Two angular contact bearings at the nose of a grinding spindle are held apart to resist tilting. This ring separates their inner rings and turns with the shaft, at up to 3,600 rpm.

The shaft is 29.985 mm beside its bearing seats and 30.006 mm at most on them; the ring has to pass over the front seat to reach its place. The bearings' inner rings are 38 mm across at their faces, with 1 mm chamfers in the bore, and their fixed shields start just outside that. A stationary outer spacer, 48 mm in the bore and 25 mm long, surrounds the ring. Both must be the same length, because any difference changes the bearings' preload. The clamp load through the ring is up to 10 kN. Annual quantity: 200.

Length is what matters: 25 mm, ground together with the outer spacer so the two match. The ring is 42CrMo4, turned, hardened and ground, so that its faces stay flat and parallel under repeated clamping.

The outside is 36 mm. That stays within the 38 mm faces of the inner rings, so it cannot touch the fixed shields, and it leaves 6 mm to the outer spacer. The bore is 30.02 mm, which slides over the largest bearing seat.

Between its own 0.5 mm outer chamfer and the bearing's chamfer, each end bears on about 158 mm². At 10 kN that is 63 MPa, low for hardened steel. There are no holes or slots, so the ring stays in balance.

The model, in build123d:

```python
"""Inner spacer."""

from build123d import *

EDGE = 0.5  # broken edges
SLIDE = 0.02
BORE = 30
SPACER_L = 25
ABUTMENT_D = 36


def corner(d, z, way, size=EDGE):
    """Chamfer of an outside diameter that begins (way 1) or ends (way -1) at z."""
    return [(d - 2 * size, z), (d, z + way * size)][::way]


def mouth(d, z, way, size=EDGE, length=None):
    """Chamfer of a bore that begins (way 1) or ends (way -1) at z."""
    return [(d + 2 * size, z), (d, z + way * (length or size))][::way]


def turned(outside, inside=(), grooves=()):
    with BuildPart() as body:
        with BuildSketch(Plane.XZ):
            Polygon(*[(d / 2, z) for d, z in [*outside, *inside[::-1]]], align=None)
            for section in grooves:
                Polygon(*[(d / 2, z) for d, z in section], align=None, mode=Mode.SUBTRACT)
        revolve(axis=Axis.Z)
    return body.part


def ring(d, bore, length, edge=EDGE):
    """Outside and inside of a plain ring."""
    return [*corner(d, 0, 1, edge), *corner(d, length, -1, edge)], [*mouth(bore, 0, 1, edge), *mouth(bore, length, -1, edge)]


INNER_SPACER = ring(ABUTMENT_D, BORE + SLIDE, SPACER_L)

result = turned(*INNER_SPACER)
```
